Above the camera of a small quadcopter sits a cover that takes the blow when it lands upside down. It also holds the satellite module. Places are (x, z) in mm: forward of the motor square's middle, and up from the floor.
- Two upright camera plates, 3 thick, at y ±13.5. Their top edges rise from (33.5, 37) to (61.5, 47.7), run level to x 70, then fall.
- An M2 thread in each plate at (66.4, 45.3), reached from outside.
- The camera, 20 wide, tilts between them and reaches up to z 51. Its upper screws run through both plates in rubber dampers 5.4 across, which stand out on both faces of each plate and swing with it from (54.2, 38.8) to (61.7, 42.3).
- Main plate at z 33, with a 3 mm hole at x 36.2 on the middle line; the sheet there is 0.8 thick. No screw can be reached at this end.
- Satellite module: an aerial 12 square and 2.6 high, on a board 14.6 square; wires leave below. It needs open sky in forward flight, about 20 degrees nose down.
- The battery begins at x 33 and reaches up to about z 62; the strap round its middle reaches z 69.
- 3,000 a year.

A part that is landed on should yield and recover, so it is moulded in TPU. It straddles the two camera plates in slots that narrow to about 3 mm at the plates' top edge, and two side screws hold the front.

The rear end has no room for a screw. A hollow stud goes through the main plate instead: 2.9 mm thick, with a 3.6 mm barb that catches under the 0.8 mm sheet. Its bore lets the barb squeeze through the hole, and also lets the stud be stripped from the mould.

The satellite module sits behind the camera under a roof that slopes 20 degrees, so the aerial lies level in forward flight. Its window is 11.6 mm square and grips the 12 mm aerial; the board stops against the roof from inside. The brow is hollow up to z 52, 1 mm above the camera's highest reach, and has a bevelled opening in its top.

The module's holder is a hollow tower that lifts the middle of the aerial to z 67, 5 mm above the battery. In a holder 22 mm lower, just clear of the camera plates, the aerial would have the battery 12 mm behind its middle and 17 mm above it, and with the nose 20 degrees down that hides the sky behind up to about 75 degrees. The tower leaves only about the lowest 25 degrees hidden, up to the top of the strap. It meets the ground first, so a soft rim stands 1 mm above the aerial.

The tower's height costs about 3 g. The module is pushed straight up inside it with a blunt rod, before the hood goes on. Its wires must be 22 mm longer than for the low holder, which is asked of the wiring's designer.

The model, in build123d:

```python
"""Hood."""

import math
from functools import cache
from build123d import *

SIDES = (1, -1)
PLATE_Z, PLATE_T = 30.5, 2.5
TOP = PLATE_Z + PLATE_T
DRAFT, SHUT_OFF = 1, 5  # of moulded walls, and of the edges at which a mould's halves shut on each other
GRIP = 0.4  # what is pushed into a thin TPU frame or loop is this much larger than its seat
M2_CLEAR = 2.2
HEAD_D = 3.5
CAGE_Y = 13.5
PLATE_FLOOR = 0.8  # over the pockets in the underside, which take weight off the metal plate
STUD_X, STUD_D, STUD_BARB, STUD_L, STUD_BORE = 36.2, 3, 3.6, 2, 1.5  # a hollow barbed stud holds the hood's rear end
CAGE_T = 3
HOOD_SCREW = (66.4, 45.3)
CAGE_CREST = [(33.5, 37.2, 0), (45, 40.4, 40), (61.5, 47.7, 8), (70.5, 47.7, 5), (76.6, 41.5, 12), (81.8, 32.4, 10), (80.6, 26.2, 3), (78.2, 24.4, 0)]
HOOD_ROWS = [(52.4, [(8.4, 47.4), (9.6, 46.4), (11.2, 45.4), (11.7, 44.8)]),
             (57.3, [(8.4, 49.2), (12.2, 48.2), (15.5, 48.2), (16.5, 47.2)]),
             (61.5, [(7, 51.6), (12.4, 49.6), (15.5, 49.6), (16.5, 48.6)]),
             (66.5, [(5.4, 54), (12.4, 49.8), (15.5, 49.8), (16.5, 48.8)]),
             (77, [(5.4, 54.6), (12.4, 49.8), (15.5, 49.8), (16.5, 48.8)])]
HOOD_SIDE = [(50, 44.5), (57, 44.5), (60.4, 45.2), (63.3, 45.2), (65.2, 42.6), (74.2, 42.4), (75.8, 43.6), (74, 49.4), (70.4, 57), (50, 57)]  # (x, z)
HOOD_SEAT = 16.5  # where its screws bear
HOOD_ROOM = [(5.2, 52), (10.4, 48.2), (10.6, 39)]  # under the brow, (y, z)
HOOD_WINDOW = [(56.2, 7.6), (59, 10.9), (65, 10.9), (67.6, 5.2)]
HOOD_BEVEL, HOOD_BEVEL_Z = 1, (48, 48.1, 49.9, 52.8)  # round the window, and the height at which it begins at each corner
GPS_AT, GPS_SLOPE = (44.9, 66.8), 20  # middle of the patch antenna's face, (x, z); it looks over the battery
GPS_PATCH = 12
GPS_PATCH_H = 2.6
GPS_BOARD = 14.6
GPS_ROOF = [(37.2, 8.8), (34, 9.6)]  # rear edge and nominal half width, at the roof and at the plate; the flanks run from 0.6 more at the plate to 0.3 less at z 72
GPS_LEDGE = [(33.8, 37.4), (45, 41), (54, 45.2)]  # (x, z)
GPS_BEVEL = 1
GPS_RIM = 1  # height of the soft rim above the antenna's face: it meets the ground first
GPS_FRONT = 55.2  # x of the holder's front wall where it rises from the brow
GPS_TOE, GPS_TOE_H = 49.5, 8  # the holder's front end, between the camera plates: x on the plate, and its height


def lean(height, angle=DRAFT):
    return height * math.tan(math.radians(angle))


def both_y(half):
    """A row of points and its mirror image in y, as one closed outline."""
    return [*half, *((p[0], -p[1], *p[2:]) for p in reversed(half) if p[1])]


def other_x(row):
    return [(-p[0], *p[1:]) for p in reversed(row)]


def both_x(half):
    return [*half, *other_x([p for p in half if p[0]])]


def outline(points, plane=Plane.XY):
    """The face inside a closed row of (x, y) or (x, y, corner radius)."""
    at, corners = [Vector(p[0], p[1]) for p in points], []
    for k, p in enumerate(points):
        back, on = (at[k - 1] - at[k]).normalized(), (at[(k + 1) % len(at)] - at[k]).normalized()
        radius, half = p[2] if len(p) > 2 else 0, math.radians(back.get_angle(on)) / 2
        reach = radius / math.tan(half)
        corners.append((at[k] + back * reach, at[k] + (back + on).normalized() * (radius / math.sin(half) - radius) if radius else None, at[k] + on * reach))
    edges = []
    for k, ((a, mid, b), following) in enumerate(zip(corners, corners[1:] + corners[:1])):
        assert (following[0] - b).dot(at[(k + 1) % len(at)] - at[k]) > 1e-3, f"no room for the radius at {points[k]}"
        edges += ([Edge.make_three_point_arc(a, mid, b)] if mid else []) + [Edge.make_line(b, following[0])]
    face = Face(Wire(edges))
    return plane * (face if face.normal_at().Z > 0 else -face)


def turned(rows):
    """A solid of revolution about z from a closed row of (radius, z)."""
    return Solid.revolve(outline(rows, Plane.XZ), 360, Axis.Z)


def prism(points, plane, half):
    """An outline drawn through, half to each side of its plane."""
    return Solid.extrude(outline(points, plane.offset(-half)), plane.z_dir * 2 * half)


def frustum(low, z0, high, z1):
    return Solid.make_loft([outline(p, Plane.XY.offset(z)).outer_wire() for p, z in ((low, z0), (high, z1))], ruled=True)


def pocket(x0, x1, half, z0, z1, angle=DRAFT):
    """A box that narrows from z0 to z1 by the draft."""
    d = lean(abs(z1 - z0), angle)
    return frustum(both_y([(x1, half), (x0, half)]), z0, both_y([(x1 - d, half - d), (x0 + d, half - d)]), z1)


def taper(x, y, d, z0, z1, angle=DRAFT):
    """A round boss or core of diameter d at z0 that narrows to z1."""
    return Solid.make_cone(d / 2, d / 2 - lean(abs(z1 - z0), angle), abs(z1 - z0), Plane((x, y, z0), z_dir=(0, 0, z1 - z0)))


GPS_PLACE = Pos(GPS_AT[0], 0, GPS_AT[1]) * Rot(0, -GPS_SLOPE, 0)


def roof_z(x):
    return GPS_AT[1] + (x - GPS_AT[0]) * math.tan(math.radians(GPS_SLOPE))


def gps_toe():
    return [(GPS_TOE, TOP), (GPS_TOE + lean(GPS_TOE_H, SHUT_OFF), TOP + GPS_TOE_H)]


@cache
def hood_rooms():
    """What is hollow under the hood: the GPS pocket, the camera's room, and the seats of the two camera plates."""
    seat = GPS_PATCH_H / math.cos(math.radians(GPS_SLOPE))
    x0, x1, d = GPS_AT[0] - 6.2, GPS_AT[0] + 8.7, lean(GPS_AT[1] - 30)  # the shaft is wider by d below, so that the board slides up it
    with BuildPart() as gps:
        add(prism([(30, 30), (60, 30), (60, roof_z(60) - seat), (30, roof_z(30) - seat)], Plane.XZ, 12))
        add(pocket(x0 - d, x1 + d, GPS_BOARD / 2 + 0.05 + d, 30, GPS_AT[1] + 1.2), mode=Mode.INTERSECT)
    with BuildPart() as camera:
        add(prism(both_x(HOOD_ROOM), Plane.YZ.offset(65), 16))
        add(prism([(48.6, 39), (54.4, 45), (58, 46.6), (66.5, 52.2), (82, 52.2), (82, 39)], Plane.XZ, 16), mode=Mode.INTERSECT)
    with BuildPart() as seats:
        for side in SIDES:
            slot = [(CAGE_Y - CAGE_T / 2 - 0.2, 30), (CAGE_Y + CAGE_T / 2 + 0.2, 30), (CAGE_Y + CAGE_T / 2 - 0.05, 52), (CAGE_Y - CAGE_T / 2 + 0.05, 52)]
            add(prism([(side * y, z) for y, z in slot], Plane.YZ.offset(65), 20))
        add(prism([(33.5, 30), *CAGE_CREST[:5], CAGE_CREST[5][:2], (CAGE_CREST[5][0], 30)], Plane.XZ, 16), mode=Mode.INTERSECT)
    clamp = pocket(GPS_TOE - 1, 65.5, CAGE_Y, 30, 45.6)  # the dampers swing here
    return [gps.part, camera.part, *seats.part.solids(), clamp & prism([*gps_toe(), (57, 45.4), (70, 45.4), (70, TOP)], Plane.XZ, 16)]


@cache
def hood_body():
    (roof_x, roof_w), (foot_x, foot_w) = GPS_ROOF
    end, gap = 54, CAGE_Y - CAGE_T / 2 - 0.22
    with BuildPart() as hood:
        # the faceted brow over the camera
        skirt = lambda row: row + [(row[-1][0] + lean(row[-1][1] - 41, 2), 41)]
        add(Solid.make_loft([outline(both_x(skirt(row)), Plane.YZ.offset(x)).outer_wire() for x, row in HOOD_ROWS], ruled=True))
        add(prism(HOOD_SIDE, Plane.XZ, 20), mode=Mode.INTERSECT)
        # the GPS holder behind it, and its ledges along the camera plates
        rim, tip = GPS_RIM / math.cos(math.radians(GPS_SLOPE)), GPS_FRONT - lean(25)
        roof = prism([(foot_x, TOP), (roof_x, roof_z(roof_x) + rim, 1.2), (tip, roof_z(tip) + rim, 2), (GPS_FRONT, 47), (end, 43), (GPS_TOE, TOP)], Plane.XZ, 12)
        bevels = prism(both_x([(roof_w + 3, -40), (roof_w + 3, GPS_RIM - 3 - GPS_BEVEL), (roof_w - GPS_BEVEL - 1, GPS_RIM + 1)]), Plane.YZ, 30).moved(GPS_PLACE)
        add(roof & prism(both_x([(foot_w + 0.6, TOP), (roof_w - 0.3, 72)]), Plane.YZ.offset(45), 15) & bevels)
        ledge = prism([(GPS_LEDGE[0][0] - 0.3, TOP), *GPS_LEDGE, (end, 43), (GPS_TOE, TOP)], Plane.XZ, 13)
        add(ledge & prism(both_x([(gap, TOP), (gap - 0.3, 49)]), Plane.YZ.offset(45), 15))
    return hood.part


def hood_pins(d, start, length):
    return [Solid.make_cylinder(d / 2, length, Plane((HOOD_SCREW[0], side * start, HOOD_SCREW[1]), z_dir=(0, side, 0))) for side in SIDES]


def gps_window():
    """It grips the patch antenna."""
    with BuildPart() as window:
        with BuildSketch(Plane(GPS_PLACE).offset(GPS_RIM + 1)):
            RectangleRounded(GPS_PATCH - GRIP, GPS_PATCH - GRIP, 0.8)
        extrude(amount=-GPS_PATCH_H - GPS_RIM - 1.2)
    return window.part


def hood_window():
    """The opening over the camera, with its bevelled rim."""
    def rim(more, heights):
        half = [(x + (more if x > 62 else -more) * (1 if y < 10 else 0.4), y + more * (1 if y > 10 else 0.4), z) for (x, y), z in zip(HOOD_WINDOW, heights)]
        return Wire.make_polygon(both_y(half))
    opening = Solid.make_loft([rim(0, [44] * 4), rim(0.15, HOOD_BEVEL_Z), rim(0.15 + 2 * HOOD_BEVEL, [z + 2 * HOOD_BEVEL for z in HOOD_BEVEL_Z]), rim(0.4 + 2 * HOOD_BEVEL, [58] * 4)], ruled=True)
    rear = GPS_FRONT + 0.1  # its flare stays clear of the GPS holder
    return opening & prism([(rear, 40), (80, 40), (80, 60), (rear, 60)], Plane.XZ, 16)


def hood_stud():
    r, catch = STUD_D / 2 - 0.05, TOP - PLATE_FLOOR
    return Pos(STUD_X, 0) * turned([(0, TOP), (r, TOP), (r, catch), (STUD_BARB / 2, catch), (STUD_BARB / 2, catch - 0.4), (r - 0.1, catch - STUD_L), (0, catch - STUD_L)])


def stud_core():
    return taper(STUD_X, 0, STUD_BORE, TOP - PLATE_FLOOR - STUD_L, TOP + 1.5)


with BuildPart() as hood:
    add(hood_body())
    for room in hood_rooms():
        add(room, mode=Mode.SUBTRACT)
    add(hood_window(), mode=Mode.SUBTRACT)
    add(gps_window(), mode=Mode.SUBTRACT)
    add(hood_pins(M2_CLEAR, CAGE_Y, 5) + hood_pins(HEAD_D + 0.3, HOOD_SEAT, 2), mode=Mode.SUBTRACT)
    add(hood_stud())
    add(stud_core(), mode=Mode.SUBTRACT)

result = hood.part
```
